Design the vertical shaft of a measuring turntable. Heights are in mm from the top of the upper bearing's inner ring.

- 7205 bearings, bore 25: 0 to −15 and −50 to −65; inner rings 33.6 outside. The shaft goes in from above, through both.
- Spacer between them; collar to −75, bore 25.1.
- Belt pulley, −75 to −96: bore 22, 6 mm key.
- Vane 1.5 thick, then an M20 × 1 locknut to −103.5.
- Platter seat at +20.5: bore 25, 11 deep, four M6 screws on Ø41.
- Fixed housing round the shaft: bore 46 from 0 to +4, bore 55 from +4 to +20.
- Load: 155 N down, 4.7 N m peak torque, 100 N of belt pull, 60 r/min.
- Platter seat and bearing seats must run true to each other.
- 100 a year.

Run-out matters more than strength: 4.7 N m in the 18.5 mm that the keyway leaves of the 22 mm seat gives only 16T/πd³ = 3.8 MPa, and bending by the belt adds less. C45 is therefore strong enough unhardened. The shaft is turned, then journals, nose and platter face are ground between the same centres, which makes them true to each other. Blackening follows.

A 54 mm flange, 15 mm thick, carries the platter. It turns inside the 55 mm neck with 0.5 mm all round, which leaves little way in for dirt. Its M6 threads are 11 mm deep with 13 mm core holes, so they do not break through. A 24.99 mm nose, 8 mm high, centres the platter.

The journals are 25.01 mm. Between them the shaft is relieved to 24.4 mm, so the upper bearing is spared a long press during assembly. A 32 mm shoulder stands on the upper inner ring.

The part in build123d (millimetres):

```python
"""Spindle. Ground between centres on journals, nose and face; the waist spares the upper bearing a long press."""

from math import cos, radians, sin, tan
from build123d import *

PITCH = {3: 0.5, 4: 0.7, 5: 0.8, 6: 1, 8: 1.25}
TAP_DRILL = {3: 2.5, 4: 3.3, 5: 4.2, 6: 5, 8: 6.8}
SPIGOT_PLAY = 0.03
EDGE = 0.5
RIM_Z = 168
DECK_T = 12
DECK_Z = RIM_Z + DECK_T
NECK_D, NECK_GAP = 60, 4.5
PLATTER_Z = DECK_Z + NECK_GAP
LABYRINTH_H, LABYRINTH_GAP = 3, 0.5  # the neck stands still, and rises into a recess in the platter
NECK_BORE = NECK_D - 5
FLANGE_D, FLANGE_T, NOSE_D, NOSE_H, NOSE_PCD = NECK_BORE - 2 * LABYRINTH_GAP, 15, 25, 8, 41
BEARING_7205 = (25, 52, 15, 33.6)
JOURNAL_D, SEAT_D, BEARING_W = BEARING_7205[:3]
SPACER_L = 35
SHOULDER_D = 32
STACK_TOP = RIM_Z - 1
STACK_FOOT = STACK_TOP - 2 * BEARING_W - SPACER_L
COLLAR_L, PULLEY_SEAT_D = 10, 22
TABLE_PULLEY_Z = STACK_FOOT - COLLAR_L
KEY_W = 6
KEY_L = 16
KEY_IN_SHAFT = 3.5
LOCK_THREAD, LOCK_PITCH, LOCK_THREAD_L = 20, 1, 9  # KM4, M20 x 1
RELIEF_W, RELIEF_D, THREAD_RELIEF_D, SEAT_OVERRUN, CENTRE_D = 2.5, 24.4, 18.4, 3, 5
PULLEY_L = 21
UP = (0, 0, 1)
UNDER = (Align.CENTER, Align.CENTER, Align.MAX)


def facing(way, *points):
    """Places on a face that looks that way."""
    return [Plane(point, (0, 1, 0) if way[0] else (1, 0, 0), way).location for point in points]


def level(z, points, way=UP):
    """Places of a plan pattern at one height."""
    return facing(way, *[(x, y, z) for x, y in points])


def circle_of(pcd, count, start=0):
    return [(pcd / 2 * cos(radians(start + 360 * k / count)), pcd / 2 * sin(radians(start + 360 * k / count))) for k in range(count)]


def drill(places, diameter, depth):
    with Locations(*places):
        Cylinder(diameter / 2, depth, align=UNDER, mode=Mode.SUBTRACT)


def tap_blind(places, size, depth):
    """A thread, with its core hole two pitches deeper."""
    drill(places, TAP_DRILL[size], depth + 2 * PITCH[size])
    drill(places, size, depth)


def turned(*corners):
    """Half section about Z from (diameter, z) corners; a third number chamfers that corner."""
    with BuildSketch(Plane.XZ) as section:
        Polygon(*[(c[0] / 2, c[1]) for c in corners], align=None)
        for d, z, size in (c for c in corners if len(c) == 3):
            chamfer(section.vertices().sort_by_distance((d / 2, z, 0))[0], size)
    return section.sketch


SPINDLE_FACE, SPINDLE_STEP = PLATTER_Z + LABYRINTH_H - STACK_TOP, TABLE_PULLEY_Z + 1 - STACK_TOP
SPINDLE_THREAD_Z, KEYWAY_Z = SPINDLE_STEP - PULLEY_L + 1, SPINDLE_STEP - PULLEY_L / 2
SPINDLE_TOP, SPINDLE_END = SPINDLE_FACE + NOSE_H, SPINDLE_THREAD_Z - 1 - LOCK_THREAD_L
THREAD_RELIEF = (SPINDLE_THREAD_Z, SPINDLE_THREAD_Z - 2 * LOCK_PITCH)
WAIST = (-BEARING_W - SEAT_OVERRUN, SEAT_OVERRUN - BEARING_W - SPACER_L)
GROUND_JOURNAL, GROUND_NOSE = JOURNAL_D + 0.01, NOSE_D - 0.01  # k5 for the 7205 bearings, g5 for the platter

seat, centre = PULLEY_SEAT_D - SPIGOT_PLAY, CENTRE_D / 2 / tan(radians(30))
back = SPINDLE_FACE - FLANGE_T
with BuildPart() as spindle:
    revolve(turned((0, SPINDLE_TOP - centre), (CENTRE_D, SPINDLE_TOP), (GROUND_NOSE, SPINDLE_TOP, 1), (GROUND_NOSE, SPINDLE_FACE),
                   (FLANGE_D, SPINDLE_FACE, 0.3), (FLANGE_D, back, EDGE), (SHOULDER_D, back), (SHOULDER_D, 0, 0.3), (GROUND_JOURNAL, 0),
                   (GROUND_JOURNAL, SPINDLE_STEP, 1), (seat, SPINDLE_STEP), (seat, SPINDLE_THREAD_Z, EDGE), (LOCK_THREAD, SPINDLE_THREAD_Z),
                   (LOCK_THREAD, SPINDLE_END, 0.8), (CENTRE_D, SPINDLE_END), (0, SPINDLE_END + centre)))
    for floor, (top, bottom) in ((RELIEF_D, (SPINDLE_FACE + RELIEF_W, SPINDLE_FACE)), (RELIEF_D, (0, -RELIEF_W)), (RELIEF_D, WAIST),
                                 (THREAD_RELIEF_D, THREAD_RELIEF)):
        revolve(turned((floor, top), (SHOULDER_D, top), (SHOULDER_D, bottom), (floor, bottom)), mode=Mode.SUBTRACT)
    with BuildSketch(Plane.YZ.offset(PULLEY_SEAT_D / 2)), Locations((0, KEYWAY_Z)):
        SlotOverall(KEY_L, KEY_W, rotation=90)
    extrude(amount=-KEY_IN_SHAFT, mode=Mode.SUBTRACT)
    tap_blind(level(SPINDLE_FACE, circle_of(NOSE_PCD, 4, 45)), 6, 11)

result = spindle.part
```
